We need an end piece for the mast of an indoor robot, one at each end, 120 a year. It joins a 40 × 40 × 2 mm steel tube to a flat 6 mm frame plate by four M6 screws, which lie 2 and 17 mm ahead of the tube's axis and 42 mm to each side; a bundle of cables passes up the tube's middle through a rubber grommet made for a 28 mm hole in a 6 mm plate. Someone leaning on the robot's screen with 100 N can put up to 100 N m of forward bending into the lower joint, and the screws come from the far side of the frame plate, where nobody can hold a nut inside.

The joint has to pass 100 N m from a small tube into four screws, with no room for nuts. I weld a mild steel plate to the tube and tap the M6 threads straight into it.

The grommet asks for 6 mm, and this also gives the screws six pitches of thread. The plate is 50 × 104 mm: wide enough to leave 10 mm from the screws' centres to its ends, and deep enough to stand 5 mm proud of the tube for the weld.

Tipping about the front edge, the rear screws pull about 1,930 N each and the front ones 670 N. The 2,600 N on one side acts 22 mm from the tube's wall: 57,200 N mm over 50 × 6² / 6 = 300 mm³ is about 190 MPa, under the steel's 235 MPa.

The outline and the 28 mm bore are laser cut in one go, and the corners are rounded to 4 mm.

The part in CadQuery (millimetres):

```python
"""Mast cap."""

import cadquery as cq

PLATE_T = 6
MAST_X = -222
MAST_BORE = 28
MAST_CAP, MAST_HOLES = (50, 104), ((-239, 42), (-224, 42))


def both(*points):
    """Points and their twins on the other side of the robot."""
    return [(x, s * y) for x, y in points for s in (1, -1)]


MAST_SCREWS = both(*MAST_HOLES)
MAST_TAPS = [(x - MAST_X, y) for x, y in MAST_SCREWS]

cap = (
    cq.Workplane("XY")
    .rect(*MAST_CAP)
    .extrude(PLATE_T)
    .edges("|Z")
    .fillet(4)
    .cut(cq.Workplane("XY").circle(MAST_BORE / 2).extrude(PLATE_T))
    .cut(cq.Workplane("XY").pushPoints(MAST_TAPS).circle(6 / 2).extrude(PLATE_T))
)

result = cap
```
